Two LR03 cells, up to 10.5 mm across, lie side by side in the belly of a 132 g walking toy, and this piece closes their bay from below. The datum is the bay's front end, on the centre plane at the height of the cells' axes, which run lengthwise 5.4 mm to each side. The opening is 21.8 mm wide and 48.1 mm long. A round-ended recess 6.6 mm wide continues it forward to an M2 nut, 5.0 mm ahead of the datum, whose seat faces down 2.1 mm below it. The screw must stay in the door; a washer 4.0 × 0.4 mm grips its thread. At the rear, a ledge 4.9 mm wide runs from 49.5 to 51.0 mm back, its top 3.95 mm down, with 1.4 mm of room above. The outside continues the belly, about 7 mm down. When the toy is dropped, both 11.5 g cells strike the door. Make 200,000 a year.

An adult should undo one screw, so the rear end hooks in and only the front is fastened. The hook is a tab 4.6 mm wide and 1.3 mm thick that reaches 2.7 mm past the bay and rests on the ledge.

The door is ABS, 1.6 mm thick, with 0.1 mm of gap round its edge. Held only at its two ends, a plain plate would bend under the cells. A spine 1.4 mm thick runs from the screw to the tab, in the valley between the cells, where it takes no extra depth. Two saddles stand 6 mm from the bay's ends. They reach under both cells, to hold them up and take their blow close to the supports, not at mid-length. Posts in the valley alone would not do: a falling 10.5 mm cell would land on the door's floor after 0.13 mm, mid-length included, and would reach the posts only after 0.20 mm. The saddles and the door's ends are hollowed to 10.75 mm for the fattest cells, which meet them after 0.13 mm. The floor between the two saddles is sunk 0.2 mm deeper, so that it lies 0.33 mm below such a cell. That leaves it about 1.25 mm thick at its thinnest, where the hollow cuts into the wall.

The screw's head sits in a well under a 1.2 mm floor, and the washer behind that floor keeps it captive. The mould parts at the top of the tab, with the gate at its tip, which is hidden inside the belly.

CAD program (CadQuery, mm):

```python
"""Battery door, placed as in the toy: x across, y to the rear, z up from the ground. The brief's datum lies at (0, 3.7, 30)."""

import math
import cadquery as cq

WALL = 1.6
RIB = 1.1
DRAFT = 0.8
SKIN_DRAFT = 2.0
CLEAR = 2.2
WELL = 4.1
FLOOR = 1.2
SEAM_Z = 39.5
TRUNK_ROWS = [(-15, 16.8, 61.5, 25.5, 1.7, 2.8), (0, 19.2, 63.0, 23.3, 2.2, 2.8), (11, 17.8, 60.0, 22.5, 2.6, 2.9),
              (23, 16.5, 58.0, 22.5, 2.2, 2.9), (36, 16.4, 59.5, 22.5, 2.2, 2.9), (60, 16.4, 59.5, 21.6, 2.2, 3.8)]
CHEST = (-14.4, 19, 3.8, 3.8, 2.4)  # end, length of its rounding, and its fullness at the seam, above and below
RUMP = (59.4, 17, 2.7, 1.9, 3.3)
CELL_X = 5.4
CELL_Z = 30.0
CELL_D = 10.3
BAY_X = 10.9
BAY_Y = (3.7, 51.8)
BAY_WALL = 1.2
DOOR_WASHER = (4.0, 0.4)
DOOR_SCREW_Y, DOOR_EAR, DOOR_SEAT_Z, DOOR_TAB = -1.3, 6.6, 27.9, (4.6, 26.1, 27.4, 2.7)  # tab: width, bottom, top, reach
DOOR_SPINE, DOOR_FILLET, DOOR_SADDLES = (1.4, 27.2), 1.5, 6  # spine: thickness, top; the saddles stand so far from the bay's ends


def sin(degrees):
    return math.sin(math.radians(degrees))


def cos(degrees):
    return math.cos(math.radians(degrees))


def tan(degrees):
    return math.tan(math.radians(degrees))


DOOR_FLOOR_Z = DOOR_SEAT_Z - DOOR_WASHER[1] - 0.1


def boss(z, d, length, y):
    """A round boss or hole, d across at z and wider by its draft away from it; a negative length runs down."""
    far = d / 2 + abs(length) * tan(DRAFT)
    way = cq.Vector(0, 0, math.copysign(1, length))
    return cq.Workplane(obj=cq.Solid.makeCone(d / 2, far, abs(length), cq.Vector(0, y, z), way))


def rib(top, w, h, depth, y, draft=DRAFT):
    """The same for ribs, w by h at their top."""
    grow = 2 * depth * tan(draft)
    return cq.Workplane("XY", origin=(0, y, top - depth)).rect(w + grow, h + grow).extrude(depth, taper=draft)


def between(rows, at):
    """A smooth curve through a table's rows, read at one station."""
    at = min(max(at, rows[0][0]), rows[-1][0])
    k = next(k for k in range(len(rows) - 1) if at <= rows[k + 1][0])
    before, a, b, after = (rows[min(max(j, 0), len(rows) - 1)] for j in range(k - 1, k + 3))
    step = b[0] - a[0]
    t = (at - a[0]) / step
    return [(1 + 2 * t) * (1 - t) ** 2 * a[i] + t * t * (3 - 2 * t) * b[i]
            + step * t * (1 - t) * ((1 - t) * (b[i] - before[i]) / (b[0] - before[0]) - t * (after[i] - a[i]) / (after[0] - a[0])) for i in range(1, len(a))]


def trunk_form(x, y, z):
    wide, top, bottom, full_above, full_below = between(TRUNK_ROWS, y)
    up = z - SEAM_Z
    high, full = (top - SEAM_Z, full_above) if up > 0 else (SEAM_Z - bottom, full_below)
    section = (abs(x / wide) ** full + abs(up / high) ** full) ** (1 / full)
    end, rounding, level, above, below = CHEST if y < TRUNK_ROWS[3][0] else RUMP
    along = max(1 - (y - end if end < 0 else end - y) / rounding, 0)
    closing = level + ((above if up > 0 else below) - level) * up * up / (up * up + x * x + 20)
    return ((section ** closing + along ** closing) ** (1 / closing) - 1) * wide


SEAM = cq.Plane(origin=(0, 22, SEAM_Z), xDir=(0, 1, 0), normal=(0, 0, -1))
BELLY = ((0, 0, 17), (34, 19), 22, 56)


def sections():
    """The sections of the belly from its crown to its seam, as points with their normals."""
    crown, (long, wide), count, points = BELLY

    def drafted(x, y, z):
        return trunk_form(x, y, z) + 8 * tan(SKIN_DRAFT) * math.tanh((SEAM_Z - z) / 8)

    def spot(down, about):
        local = cq.Vector(*crown) * cos(down) + cq.Vector(long * cos(about), wide * sin(about), 0) * sin(down)
        origin = SEAM.origin.toTuple()
        way, near, far = (SEAM.toWorldCoords(local) - SEAM.origin).toTuple(), 0.4, 1.7
        for _ in range(18):
            point = [o + w * (near + far) / 2 for o, w in zip(origin, way)]
            near, far = ((near + far) / 2, far) if drafted(*point) < 0 else (near, (near + far) / 2)
        out = [drafted(*(p + 0.3 * (i == k) for i, p in enumerate(point))) - drafted(*(p - 0.3 * (i == k) for i, p in enumerate(point))) for k in range(3)]
        return cq.Vector(*point), cq.Vector(*out).normalized()

    return [[spot(2 + 88 * (k / count) ** 1.15, 360 * j / points) for j in range(points)] for k in range(count + 1)]


def ring(points):
    return cq.Wire.assembleEdges([cq.Edge.makeSpline(points, periodic=True, parameters=list(range(len(points) + 1)))])


def flattened(points, origin, normal):
    return [p - normal * (p - origin).dot(normal) for p in points]


def skin(belly, inset=0.0):
    """The solid half, lofted through its sections, so far inside the skin."""
    rows = [[p - out * inset for p, out in section] for section in belly]
    middle = sum(rows[0], cq.Vector()) * (1 / len(rows[0]))
    normal = sum((out for _, out in belly[0]), cq.Vector()).normalized()
    rows[0] = flattened(rows[0], middle, normal)
    rows[-1] = flattened(rows[-1], SEAM.origin, SEAM.zDir)
    return cq.Workplane(obj=cq.Solid.makeLoft([ring(row) for row in rows]))


def door_plan(gap, z, depth):
    """The door seen from below: the bay, an ear for the screw in front, and the root of the tab behind."""
    front = BAY_Y[0] + gap
    return (
        cq.Workplane("XY", origin=(0, sum(BAY_Y) / 2, z))
        .rect(2 * (BAY_X - gap), BAY_Y[1] - BAY_Y[0] - 2 * gap)
        .extrude(-depth)
        .union(
            cq.Workplane("XY", origin=(0, DOOR_SCREW_Y + 4, z))
            .slot2D(8 + DOOR_EAR - 2 * gap, DOOR_EAR - 2 * gap, 90)
            .extrude(-depth)
        )
        .edges("|Z")
        .edges(cq.selectors.BoxSelector((-DOOR_EAR, front - 0.01, z - depth), (DOOR_EAR, front + 0.01, z)))
        .fillet(DOOR_FILLET + gap)
        .union(
            cq.Workplane("XY", origin=(0, BAY_Y[1], z))
            .rect(DOOR_TAB[0] + 0.3 - 2 * gap, 2 * (BAY_WALL + 0.2 - gap))
            .extrude(-depth)
        )
    )


def cells(start, end, d, z):
    """Room for both cells, d across."""
    return cq.Workplane("XZ", origin=(0, start, 0)).pushPoints([(CELL_X, z), (-CELL_X, z)]).circle(d / 2).extrude(start - end)


width, bottom, top, reach = DOOR_TAB
inside = boss(DOOR_SEAT_Z, DOOR_EAR - 0.4, -7, DOOR_SCREW_Y)
inside = inside.union(rib(top, width, BAY_WALL + 0.2, 5, BAY_Y[1] + BAY_WALL / 2, draft=0.5))
start, end = DOOR_SCREW_Y + 2.5, BAY_Y[1] + 0.1
inside = inside.union(rib(DOOR_SPINE[1], DOOR_SPINE[0], end - start, 4, (start + end) / 2))  # runs from the screw to the tab, between the cells
for y in (BAY_Y[0] + DOOR_SADDLES, BAY_Y[1] - DOOR_SADDLES):  # saddles under both cells take their blow in a fall close to the door's ends
    inside = inside.union(rib(CELL_Z - 3.4, 2 * CELL_X + 5, RIB, 3, y))

belly = sections()
room = skin(belly, WALL).cut(inside)
door = skin(belly).cut(room).intersect(door_plan(0.1, DOOR_SEAT_Z + 3, 12))
door = door.union(
    cq.Workplane("XY", origin=(0, BAY_Y[1] + reach / 2, bottom)).rect(width, reach).extrude(top - bottom)
)
door = door.cut(cells(BAY_Y[0], BAY_Y[1] - 0.4, CELL_D + 0.45, CELL_Z))  # room for the fattest cells
start, end = BAY_Y[0] + DOOR_SADDLES + RIB, BAY_Y[1] - DOOR_SADDLES - RIB
door = door.cut(cells(start, end, CELL_D + 0.2, CELL_Z - 0.325))  # between the saddles the floor lies 0.2 deeper; this clears the spine
door = door.cut(boss(DOOR_FLOOR_Z, DOOR_WASHER[0] + 0.2, 1, DOOR_SCREW_Y))
door = door.cut(boss(DOOR_FLOOR_Z - FLOOR, WELL + 0.2, -6, DOOR_SCREW_Y))
door = door.cut(cq.Workplane("XY", origin=(0, DOOR_SCREW_Y, DOOR_FLOOR_Z)).circle(CLEAR / 2).extrude(-FLOOR))

result = door
```
